Each of the four bolts that lock a pod's door has a roller at its tip. When the bolt shoots out, the roller enters a window in the door frame, rides over its edge and draws the door in, even if the door still stands 3 mm out.

The roller turns on a fixed steel pin, 3 mm across, between two cheeks 16 mm apart. With the door home, the window's holding face lies 4.05 mm from the pin's axis. The bolt's slot in the door leaves 4.2 mm on one side of that axis and 4.4 mm on the other. The window is 28 mm wide.

The roller bears about 16 N from the sprung wafers, plus the gasket's push. It runs without grease, must shed little dust, and is part of the path that drains static from door to frame. Make it cheap: 80,000 a year.

Plain carbon-filled PEEK runs dry on steel and conducts enough to drain static, so the roller needs neither bush nor grease.

It is 8 mm across, which leaves 0.05 mm to the holding face when the door is home. With the door 3 mm out, the window's edge lies 4.05 − 3 = 1.05 mm from the pin's axis. It therefore still meets the roller's nose on the side that pulls the door inward.

The length is 15.4 mm, 0.3 mm less than the gap at each cheek. The mould parts at mid length, and its 0.6 degree draft does useful work. The outside falls to about 7.8 mm at the ends, a slight crown that keeps the corners off the frame. The bore narrows from 3.3 mm at the ends to about 3.1 mm in the middle, so the roller can tilt a little on its pin. Tumbling removes the flash at the parting.

The model, in build123d:

```python
"""Latch roller."""

import math
from functools import cache
from build123d import *

DRAFT = 1
CUT = Mode.SUBTRACT
ON_BASE = (Align.CENTER, Align.CENTER, Align.MIN)
PLAY = 0.2
ARM_W = 24
ROLLER_D = 8
AXLE_D = 3
FORK_T = 4
ROLLER_L = ARM_W - 2 * FORK_T - 3 * PLAY


def posts(places, d, start, end, mode=Mode.ADD, plane=Plane.XY, draft=DRAFT):
    """Round bosses or cored holes: d across at start, narrowing toward end."""
    high = abs(end - start)
    with Locations(*(plane.location * Location((x, y, start), (180 * (end < start), 0, 0)) for x, y in places)):
        if draft:
            Cone(d / 2, d / 2 - high * math.tan(math.radians(draft)), high, align=ON_BASE, mode=mode)
        else:
            Cylinder(d / 2, high, align=ON_BASE, mode=mode)


@cache
def make_roller():
    # Rolls into the frame's window, and so draws the door in from 3 mm out without scraping; the draft crowns it
    with BuildPart() as roller:
        for way in (1, -1):
            posts([(0, 0)], ROLLER_D, 0, way * ROLLER_L / 2, draft=0.6)
            posts([(0, 0)], AXLE_D + 1.5 * PLAY, way * ROLLER_L / 2, 0, CUT, draft=0.6)
    return roller.part


result = make_roller()
```
